Needed: the piece that closes a front corner of a low truck chassis, 40 a year, for left and right corners. Measure from the truck's centre line and front line.
- It starts at the edge of a central opening, 238 mm from the centre line, and its outer face lies on the front line.
- A lengthwise beam, 10 mm thick, butts against its back at 350 to 360 mm, 10 mm behind the front line.
- It ends against a 10 mm side plate whose outer face is at 625 mm and whose front edge is 170 mm back.
- The cabinet above has corners of 120 mm outside radius, and the two should line up.
- The side plate stands from 42 to 230 mm above the floor.
- It carries no steady load but takes knocks from pallets and kerbs.

Both neighbours are 10 mm plate, so I keep 10 mm S235 here: the faces run flush and the weld joins equal thicknesses. A strip 188 mm high is cut by laser and rolled once, to 110 mm inside radius, which gives the cabinet's 120 mm outside. The outer fibres stretch by about 5 / 115 = 4%, which S235 takes cold.

Making the corner from one strip leaves no seam where the knocks land. The flat front leg runs from 238 to 505 mm, and a straight 50 mm after the bend meets the side plate square.

There are no holes, and the strip is symmetrical about its mid-height. The left corner is therefore the right one turned upside down, and one cutting pattern serves both.

The part in CadQuery (millimetres):

```python
"""Nose corner, the right one: x from the centre line, y back from the front line, z = 0 at mid-height, 136 above the floor."""

import cadquery as cq

HALF = 625
SILL = 42
DECK = 230
CORNER = 120
LOW_WINDOW = (238, 61, 40)
PLATE = 10
NOSE_END = 170

nose = (
    cq.Workplane("XY")
    .moveTo(LOW_WINDOW[0], 0)
    .lineTo(HALF - CORNER, 0)
    .tangentArcPoint((HALF, CORNER), relative=False)
    .lineTo(HALF, NOSE_END)
    .lineTo(HALF - PLATE, NOSE_END)
    .lineTo(HALF - PLATE, CORNER)
    .tangentArcPoint((HALF - CORNER, PLATE), relative=False)
    .lineTo(LOW_WINDOW[0], PLATE)
    .close()
    .extrude((DECK - SILL) / 2, both=True)
)

result = nose
```
